A drum hanging on a lifter leans against a curved brace. This part carries the brace out from the carriage and sets its distance. Datum: the front face of the carriage's front plate, on the stem's axis.

- Carriage: a boss 32 mm across and 25 mm long stands on the plate, to be bored or tapped to suit. Behind it the plate can be opened up to 22 mm, with free room beyond.
- Brace: a steel strip 70 mm high, permanently joined. Its back is 107 mm out.
- The brace must be adjustable by 10 mm either way, then locked.
- Load: 1.8 kN toward the carriage. A leaning drum may touch the strip's lower edge, 35 mm below the axis.
- Used in damp stores.
- 1,500 a year.

The off-centre push settles the diameter: 1,800 N x 35 mm = 63 N·m of bending. An M16 thread, 13.5 mm at its root, would see about 260 MPa and yield in mild steel. M20, with 16.9 mm at the root, sees 132 MPa. So the stem is 20 mm S235 bar, which also welds easily to the brace.

It is 110 mm long and threaded over its first 55 mm, with a 1.6 mm chamfer to start it. In the middle setting it fills the boss and reaches 3 mm past the datum. A 10 mm lock nut on the boss leaves 17 mm of free thread, enough to bring the brace in by 10 mm. With the brace 10 mm further out, 16 mm of full thread still engage.

The front half stays plain, for full strength at the weld. Sawing and one turning operation make the piece; it is coated together with the brace, with the thread masked. Bare, the thread would rust in a damp store and seize in the boss, so it is greased before it is screwed in, and again whenever the brace is reset.

CAD program (FreeCAD, mm):

```python
"""Brace stem. Z runs from the threaded end to the brace; in the middle setting the datum is at z = 3."""

import FreeCAD as App
import Part
from FreeCAD import Vector

STEM_D = 20
STEM_L = 110

stem = Part.makeCylinder(STEM_D / 2, STEM_L, Vector(0, 0, 0), Vector(0, 0, 1))
end_edges = [e for e in stem.Edges if abs(e.CenterOfMass.z) < 1e-6]

result = stem.makeChamfer(1.6, end_edges)
Part.show(result)
```
